Design the shaft that joins a hydraulic motor to the pinion of a slewing drive. Heights count upward from the motor's flange face.

- Motor: 32 mm shaft, ending at 62, with a 10 x 8 x 45 key centred at 34. Its case reaches up to 6.
- Bearings: two 30208 taper rollers (40 x 80 x 19.75). Their cups back onto housing shoulders at 94 and 134, with the cones' wide ends outward. Load centres lie at about 77 and 151. A loose spacer parts the cones.
- Below the lower bearing the housing's bore is 80 mm.
- Pinion: 40 mm bore, standing on the upper cone at 153.75 and ending at 249, with a 12 x 8 x 70 key centred at 207. It must slide off on site. A plate and one M12 screw clamp it down.

The torque is 640 N m either way. The teeth push 13.3 kN sideways at 215. The space is packed with grease. We build 30 drives a year.

One turned piece of 42CrMo4 does both jobs: a socket below for the motor, a 40 mm journal above. The tooth force acts 64 mm beyond the upper load centre, so the journal bends with 0.85 kN m, about 135 MPa. Torsion adds 51 MPa in shear. Both reverse, hence the alloy steel.

The socket is 58 mm outside, with a 32 mm bore and a slotted keyway. It starts at 10, clear of the motor's case, and its floor at 65 leaves the motor shaft 3 mm. A 40 mm relief at the bottom lets the slotting tool run out.

The socket's upper face, at 74.25, is the collar for the lower cone. From there the screw clamps cone, spacer, cone and pinion in one stack. The shaft ends at 247, 2 mm below the pinion's top, so the plate presses on the pinion and not on the shaft.

The bearing seat is ground to 40.02 for a tight fit, and the pinion's seat to 39.97 so that it slides off. A fillet of 1 mm joins the bearing seat to the collar. The wheel can't grind into a sharp corner, and the reversing torsion would peak there. The cone's own 1.5 mm corner clears the fillet.

The model, in CadQuery:

```python
"""Pinion shaft."""

import cadquery as cq

M12 = 12
DRILL_POINT = 0.3  # height of a 118 degree point, in diameters
HOUSING_SHOULDER = (94, 134)
BEARING_BORE = 40
BEARING_T = 19.75
MOTOR_SHAFT = 32
SHAFT_FOOT, SHAFT_END, COUPLING_OD, COUPLING_DEPTH, COUPLING_RELIEF = 10, 247, 58, 55, (40, 10)
SHAFT_COLLAR = HOUSING_SHOULDER[0] - BEARING_T
COLLAR_FILLET = 1  # between bearing seat and collar; the cone's corner of 1.5 clears it
SHAFT_TAP, BEARING_SEAT, PINION_SEAT = 26, 40.02, 39.97  # m5 and f6
PINION_KEY, MOTOR_KEY = (70, 12, 8, 5, 3.3), (45, 10, 8, 5, 3.3)  # DIN 6885: length, width, height, depth in shaft, in hub
KEY_Z = 207
HUB_Z = HOUSING_SHOULDER[1] + BEARING_T


def half_section(*points):
    """Half the section of a round piece, as (radius, height)."""
    return cq.Workplane("XZ").polyline(points).close()


def tapped_hole(d, pitch, thread_depth, drill_depth):
    """The room of a blind tapped hole, going down from z = 0."""
    core = round(d - pitch + 0.001, 1)
    return half_section(
        (0, 0), (d / 2, 0), (d / 2, -thread_depth), (core / 2, -thread_depth),
        (core / 2, -drill_depth), (0, -drill_depth - DRILL_POINT * core),
    ).revolve(360, (0, 0, 0), (0, 1, 0))


def key_plane(diameter, key, z):
    """The floor of a keyway on the +x side of a shaft."""
    return cq.Plane(origin=(diameter / 2 - key[3], 0, z), xDir=(0, 0, 1), normal=(1, 0, 0))


r, bore, floor = BEARING_SEAT / 2, MOTOR_SHAFT / 2, SHAFT_FOOT + COUPLING_DEPTH
relief, step = floor - COUPLING_RELIEF[1], HUB_Z - 1

shaft = (
    half_section(
        (bore + 1, SHAFT_FOOT), (COUPLING_OD / 2 - 1, SHAFT_FOOT), (COUPLING_OD / 2, SHAFT_FOOT + 1),
        (COUPLING_OD / 2, SHAFT_COLLAR), (r, SHAFT_COLLAR), (r, step),
        (PINION_SEAT / 2, step + 1), (PINION_SEAT / 2, SHAFT_END - 1), (PINION_SEAT / 2 - 1, SHAFT_END),
        (0, SHAFT_END), (0, floor), (COUPLING_RELIEF[0] / 2, floor),
        (COUPLING_RELIEF[0] / 2, relief), (bore, relief), (bore, SHAFT_FOOT + 1),
    )
    .revolve(360, (0, 0, 0), (0, 1, 0))
    .edges("%CIRCLE")
    .filter(lambda e: abs(e.Center().z - SHAFT_COLLAR) < 0.1 and e.radius() < r + 0.1)
    .fillet(COLLAR_FILLET)
)
shaft = shaft.cut(tapped_hole(M12, 1.75, SHAFT_TAP, SHAFT_TAP + 5).translate((0, 0, SHAFT_END)))

pinion_keyway = (
    cq.Workplane(key_plane(BEARING_BORE, PINION_KEY, KEY_Z))
    .slot2D(*PINION_KEY[:2])
    .extrude(PINION_KEY[2])
)
motor_keyway = cq.Workplane("XY", origin=(0, 0, SHAFT_FOOT)).box(
    bore + MOTOR_KEY[4], MOTOR_KEY[1], relief - SHAFT_FOOT, centered=(False, True, False)
)

result = shaft.cut(pinion_keyway).cut(motor_keyway)
```
